A robot gripper with a 75 mm round body has to be fixed to a wrist whose screws that body hides. This part goes on the wrist first and then receives the body. Heights are from the wrist face.

- Wrist: 63 mm register, 3 mm high, four M6 cap screws on a 50 mm circle at 45°, 6 mm dowel 25 mm from the centre on −Y.
- Body: base at 8 mm. On ±Y it has notches with a floor radius of 32.95 mm, 38° to each side, up to 22.5 mm. In each are two M5 threads, parallel to Y, at X ±10.5 and height 16.
- Over each M6 screw the body's cover has an 11 mm pocket that ends at 10.75 mm.
- Load: 300 N sideways, 163 mm from the wrist face.
- Coolant splash. 800 a year.

The body can only be reached from the side once it is on, so I make a disc with two ears. It is turned from 6061-T6 bar as a cup; milling away the rest of the wall leaves the ears, 4.5 mm thick and in one piece with the disc.

The disc is 8 mm thick and the register takes 3 of that. The M6 heads are sunk 3.5 mm and stand 2.5 mm proud, which the cover's pockets just clear. Only 1.5 mm of metal stays under each head. The side load makes 300 × 0.163 = 49 N m, or about 690 N a screw across the 35 mm between pairs. On a sheared ring of π × 10 × 1.5 = 47 mm² that is 15 MPa, and the wrist backs it against the screws' preload.

Flat seats at Y ±34 take the M5 button heads and keep them within the 75 mm width. Anodising protects it from coolant.

CAD program (CadQuery, mm):

```python
"""Flange."""

import math
import cadquery as cq

CLEAR = {2: 2.2, 2.5: 2.9, 3: 3.4, 4: 4.5, 5: 5.5, 6: 6.6}  # clearance holes
LEAD_IN = 0.5  # chamfer on bores and spigots
BASE_R = 37.5
DISC_Z = 8
EAR_Z, EAR_ANGLE = 22.5, 38  # top of the ears, and half of their arc
EAR_R = 33  # their inner face
EAR_PLAY = 0.1
EAR_CORNER_R = 2.5
EAR_SCREW_X, EAR_SCREW_Z = 10.5, 16  # an ear's two screws are parallel
EAR_SPOT_D, EAR_SEAT_Y = 10.5, 34
WRIST_D, WRIST_DEPTH, WRIST_PCD, WRIST_DOWEL_D = 63, 3, 50, 6  # ISO 9409-1-50-4-M6
WRIST_PLAY = 0.02  # on recess and dowel hole, so that they are H8 once anodised
WRIST_SPOT_D, WRIST_SPOT_DEPTH = 11, 3.5  # for ISO 4762 M6, whose heads end in pockets of the base cover


def polar(r, angle):
    return r * math.cos(math.radians(angle)), r * math.sin(math.radians(angle))


def ear_outline(corner_r):
    """The room of the +y ear, open to the outside."""
    return (
        cq.Sketch()
        .polygon([(0, 0), polar(2 * BASE_R, 90 - EAR_ANGLE), polar(2 * BASE_R, 90 + EAR_ANGLE), (0, 0)])
        .circle(EAR_R, mode="s")
        .vertices("<Y")
        .fillet(corner_r)
        .reset()
    )


recess_r = (WRIST_D + WRIST_PLAY) / 2
flange = (
    cq.Workplane("XZ")
    .polyline([
        (0, WRIST_DEPTH), (recess_r, WRIST_DEPTH), (recess_r, LEAD_IN), (recess_r + LEAD_IN, 0),
        (BASE_R - LEAD_IN, 0), (BASE_R, LEAD_IN), (BASE_R, EAR_Z - EAR_PLAY), (EAR_R + LEAD_IN, EAR_Z - EAR_PLAY),
        (EAR_R, EAR_Z - EAR_PLAY - LEAD_IN), (EAR_R, DISC_Z), (0, DISC_Z)])
    .close()
    .revolve(360, (0, 0, 0), (0, 1, 0))
)

# all but the two ears is cut down to the disc
disc_top = cq.Workplane("XY", origin=(0, 0, DISC_Z))
ear = disc_top.placeSketch(ear_outline(EAR_CORNER_R)).extrude(EAR_Z)
waste = (
    cq.Workplane("XY", origin=(0, 0, DISC_Z))
    .circle(BASE_R + 1)
    .extrude(EAR_Z)
    .cut(ear)
    .cut(ear.rotate((0, 0, 0), (0, 0, 1), 180))
)
flange = flange.cut(waste)

flange = (
    flange.copyWorkplane(cq.Workplane("XY", origin=(0, 0, DISC_Z)))
    .polarArray(WRIST_PCD / 2, 45, 360, 4)
    .cboreHole(CLEAR[6], WRIST_SPOT_D, WRIST_SPOT_DEPTH, DISC_Z)
)
flange = (
    flange.copyWorkplane(cq.Workplane("XY", origin=(0, 0, DISC_Z)))
    .pushPoints([(0, -WRIST_PCD / 2)])
    .hole(WRIST_DOWEL_D + WRIST_PLAY, DISC_Z)  # the wrist's dowel
)
for side in (1, -1):
    ear_plane = cq.Plane(origin=(0, side * BASE_R, EAR_SCREW_Z), xDir=(1, 0, 0), normal=(0, side, 0))
    flange = (
        flange.copyWorkplane(cq.Workplane(ear_plane))
        .pushPoints([(-EAR_SCREW_X, 0), (EAR_SCREW_X, 0)])
        .cboreHole(CLEAR[5], EAR_SPOT_D, BASE_R - EAR_SEAT_Y, BASE_R / 2)
    )

result = flange
```
